A small servo turns a robot's head and stands level above the torso's flat deck. One of these parts holds it on each side.

- Datum: the deck's surface, and the servo's lengthwise centreline.
- The underside of the servo's mounting flange is 14 mm above the deck. It has M2.5 threads 15 mm from the centreline, 17 mm apart.
- Below the flange the servo has a raised face reaching 11.1 mm from the centreline. Its case side is at 17.8 mm.
- The deck has M3 threads 31.2 mm from the centreline, in line with the servo's. Screw heads beside it begin at 50 mm.
- Air must pass under the servo to a fan below the deck.
- When the servo stalls at 2.7 N m, each side is pushed lengthwise with 90 N.
- Four a year are needed.

The servo's threads face down and the deck's face up, 16.2 mm further out, so a Z section joins them: top flange inward under the servo, upright web, foot outward on the deck. Each screw can be reached, if the top ones go in before the foot is set down.

I fold it from 1.5 mm 5052-H32 at 1.5 mm inside radius. The web stands 21.2 mm from the centreline, 3.4 mm off the case. The top flange stops at 11.4 mm, just short of the raised face. The foot ends at 38.2 mm, well inside the other screw heads.

At 37 mm long, the web takes the push edge-on: 90 N × 14 mm = 1.3 N m, which is 4 MPa. With nothing across the middle, the space under the servo stays open for air.

The part in CadQuery (millimetres):

```python
"""Neck foot. A Z under one flange of the pan servo; the servo lies toward +y.
z = 0 is the deck's surface, and y = 0 is the web's face toward the servo, 21.2 mm from the servo's centreline."""

import cadquery as cq

THIN = 1.5
CLEAR = {2.5: 2.7, 3: 3.6}  # clearance holes by screw size; M3 is coarse, as those screws cross several folds
CASE_SCREW = 2.5

RIM = 3.6  # a bracket may reach in this far past the servo's row of flange holes
NECK_HEIGHT = 14
NECK_LENGTH = 37
NECK_FOOT = 17
NECK_TOP_HOLE = 6.2
NECK_FOOT_HOLE = 10
NECK_STATIONS = (17, 34)  # RX-28

half, spots = NECK_LENGTH / 2, [x - sum(NECK_STATIONS) / 2 for x in NECK_STATIONS]
reach = NECK_TOP_HOLE + RIM

# The folded sheet, seen from its end
part = (
    cq.Workplane("YZ")
    .moveTo(-NECK_FOOT, 0)
    .lineTo(-2 * THIN, 0)
    .tangentArcPoint((0, 2 * THIN), relative=False)
    .lineTo(0, NECK_HEIGHT - 2 * THIN)
    .tangentArcPoint((THIN, NECK_HEIGHT - THIN), relative=False)
    .lineTo(reach, NECK_HEIGHT - THIN)
    .lineTo(reach, NECK_HEIGHT)
    .lineTo(THIN, NECK_HEIGHT)
    .tangentArcPoint((-THIN, NECK_HEIGHT - 2 * THIN), relative=False)
    .lineTo(-THIN, 2 * THIN)
    .tangentArcPoint((-2 * THIN, THIN), relative=False)
    .lineTo(-NECK_FOOT, THIN)
    .close()
    .extrude(half, both=True)
)

# Corners of the foot and of the top flange
part = part.edges("|Z and <Y").fillet(3)
part = part.edges("|Z and >Y").fillet(2)

# Screws into the deck and into the servo's flange
result = (
    part.copyWorkplane(cq.Workplane("XY", origin=(0, 0, NECK_HEIGHT)))
    .pushPoints([(x, -NECK_FOOT_HOLE) for x in spots])
    .hole(CLEAR[3])
    .pushPoints([(x, NECK_TOP_HOLE) for x in spots])
    .hole(CLEAR[CASE_SCREW])
)
```
